A wheelchair's chest belt has a short fixed half on the left back post, a 25.4 mm tube. The strap must hold on the post without a bolt, with help from a three-bar slider for 50 mm webbing centred 90 mm from the post's axis. Its other end carries half of a side-release buckle, whose 4 mm bar sits 230 mm from the post's axis. On a 20° downhill slope the rider may lean on it with up to 460 N. It gets wet, muddy and sunlit; 800 a year.

This half never needs adjusting, so I make it one length of woven webbing with a loop at each end. The buckle and slider set the width at 50 mm. At 1.5 mm thick a single layer sees 460 / (50 × 1.5) = 6 MPa, so the lapped ends matter more than the cloth.

At the post the webbing goes round the tube and lies back on itself for 76 mm. That lap runs from 48 to 124 mm from the post's axis, so the slider at 90 mm grips both layers. At the buckle it goes round the bar and is sewn back over another 76 mm. The two laps stop 14 mm short of each other, so the strap is nowhere more than two layers thick. A laser cuts the webbing and seals its ends against fraying.

CAD program (OpenSCAD, mm):

```openscad
// Chest strap. The short half, on the left post

$fn = 96;

TUBE_D = 25.4;
TUBE_R = TUBE_D / 2;
CLOTH = 1.5;
BELT_W = 50;
BUCKLE_BAR = 4;
PLY = CLOTH + 0.1;  // from one layer of webbing to the next
STITCHED = 76;      // length of a stitched lap
CHEST_STRAP_L = 230;

function unit(v) = v / norm(v);
function normal(v) = [-v.y, v.x] / norm(v);

// A rounded corner at b, between a and c, moved to the left of the path.
function corner(a, b, c, r, left) =
    let (
        u = unit(b - a),
        v = unit(c - b),
        m = normal(u),
        n = normal(v),
        turn = atan2(cross(u, v), u * v),
        signed_r = sign(turn) * r,
        centre = b + (m + n) * signed_r / (1 + m * n),
        start = atan2(m.y, m.x),
        steps = ceil(abs(turn) / 360 * $fn)
    )
    [for (i = [0 : steps])
        let (w = start + turn * i / steps)
        centre - (signed_r - left) * [cos(w), sin(w)]];

// The points of a polyline with rounded corners, moved to its left.
function path(points, radii, left = 0) =
    let (last = len(points) - 1)
    [
        points[0] + normal(points[1] - points[0]) * left,
        for (i = [1 : last - 1])
            each corner(points[i - 1], points[i], points[i + 1], radii[i - 1], left),
        points[last] + normal(points[last] - points[last - 1]) * left
    ];

// The section of a bent sheet; points and radii are those of its middle.
module strip(points, radii, t) {
    a = path(points, radii, t / 2);
    b = path(points, radii, -t / 2);
    polygon([each a, for (i = [len(b) - 1 : -1 : 0]) b[i]]);
}

module webbing(points, radii) {
    rotate([90, 0, 0])
        linear_extrude(height = BELT_W, center = true)
            strip(points, radii, CLOTH);
}

// webbing round a tube at the origin, running on along +x
LOOP_R = TUBE_R + CLOTH / 2;
TUBE_LOOP = [
    [48 + STITCHED, PLY - LOOP_R],
    [48, PLY - LOOP_R],
    [15.5, LOOP_R],
    [-LOOP_R, LOOP_R],
    [-LOOP_R, -LOOP_R]
];
TUBE_LOOP_RADII = [8, 8, LOOP_R, LOOP_R];

// The belt's end goes round the buckle's bar and lies back on itself.
BAR_R = (BUCKLE_BAR + CLOTH) / 2;
BAR = [CHEST_STRAP_L, BAR_R - LOOP_R];  // the middle of the buckle's bar
BUCKLE_LOOP = [
    BAR + [BAR_R, -BAR_R],
    BAR + [BAR_R, BAR_R],
    BAR + [-5, BAR_R],
    BAR + [-16, PLY - BAR_R],
    BAR + [-16 - STITCHED, PLY - BAR_R]
];
BUCKLE_LOOP_RADII = [BAR_R, BAR_R, 8, 8];

webbing(concat(TUBE_LOOP, BUCKLE_LOOP), concat(TUBE_LOOP_RADII, BUCKLE_LOOP_RADII));
```
